We need a front cover for the horizontal axis on a robot's bridge. It keeps dust and dripped adhesive off the belt and guides, and it is the face the customer sees.

It mounts on the front faces of two uprights, each 30 mm wide, whose outer sides are 830 mm apart. Each has two M4 threads, 409 mm from the machine's centreline and 19 mm above and below the bridge's centre height. A carriage runs behind it, with its plate 1 mm behind the mounting plane. Two arms of the carriage pass above and below the cover; their inner faces are 39.5 mm from the centre height. They carry a slide whose back is 14 mm ahead of the mounting plane. The carriage's parts stay within 320 mm of the centreline.

Hands touch the cover when it is wiped, and there is no other load. Yearly need: 100.

The cover spans both uprights and can be held only at its ends, because the carriage wraps round it everywhere else. A long, constant, visible section is a job for extrusion, in 6063-T6.

It is 77 mm high, which leaves 1 mm to each arm, and 832 mm long, so it just covers the uprights' sides. The face is crowned from 4.5 mm at the edges to 9.5 mm in the middle. That adds stiffness over a 2 mm wall and still leaves 4.5 mm to the slide.

Two ribs run behind the screw lines and bear on the uprights. The screw holes are spot-faced so that 7 mm remains under each head. The long outer edges have a 0.5 mm radius for the hand that wipes them.

It is still a slender strip. With I about 1,600 mm⁴ and ends free to turn at the screws, 818 mm apart, it would give 1 mm for about 10 N at mid-length. But a push presses it on the uprights' inner edges, and the screws 24 mm further out keep its ends from turning. Over the 770 mm between the uprights, 1 mm then takes 192 × 69,000 × 1,600 / 770³, or about 45 N. A firm push while wiping will touch the carriage, so it should be wiped with the machine stopped.

CAD program (CadQuery, mm):

```python
"""X cover. Its back lies in the mounting plane, z = 0; z points to the machine's front, and y points up."""

import cadquery as cq

BOTH = (-1, 1)
CLEAR = {3: 3.4, 4: 4.5, 5: 5.5, 6: 6.6, 8: 9}
SINK = {3: 6, 4: 8, 5: 9.5, 6: 11}
DIE_R = 0.5  # on the cover's long edges, which a hand meets
X_COVER_L, X_COVER_H, X_COVER_EDGE, X_COVER_CROWN, X_COVER_SEAT = 832, 77, 4.5, 9.5, 7
X_COVER_SCREWS = [(a * 409, b * 19) for a in BOTH for b in BOTH]

edge, foot = X_COVER_H / 2, X_COVER_SCREWS[-1][1]

cover = (
    cq.Workplane("YZ")
    .moveTo(-edge, X_COVER_EDGE)
    .threePointArc((0, X_COVER_CROWN), (edge, X_COVER_EDGE))
    .lineTo(edge, 0)
    .lineTo(edge - 2, 0)
    .lineTo(edge - 2, X_COVER_EDGE - 1.5)
    .threePointArc((0, X_COVER_CROWN - 2), (2 - edge, X_COVER_EDGE - 1.5))
    .lineTo(2 - edge, 0)
    .lineTo(-edge, 0)
    .close()
    .extrude(X_COVER_L / 2, both=True)
    .edges("|X")
    .edges("<Y or >Y")
    .fillet(DIE_R)
)

# ribs under the screws
ribs = (
    cq.Workplane("XY")
    .pushPoints([(0, s * foot) for s in BOTH])
    .rect(X_COVER_L, 7)
    .extrude(X_COVER_SEAT + 0.4)
)
cover = cover.union(ribs)

result = (
    cover.copyWorkplane(cq.Workplane("XY", origin=(0, 0, X_COVER_CROWN)))
    .pushPoints(X_COVER_SCREWS)
    .cboreHole(CLEAR[4], SINK[4], X_COVER_CROWN - X_COVER_SEAT)
)
```
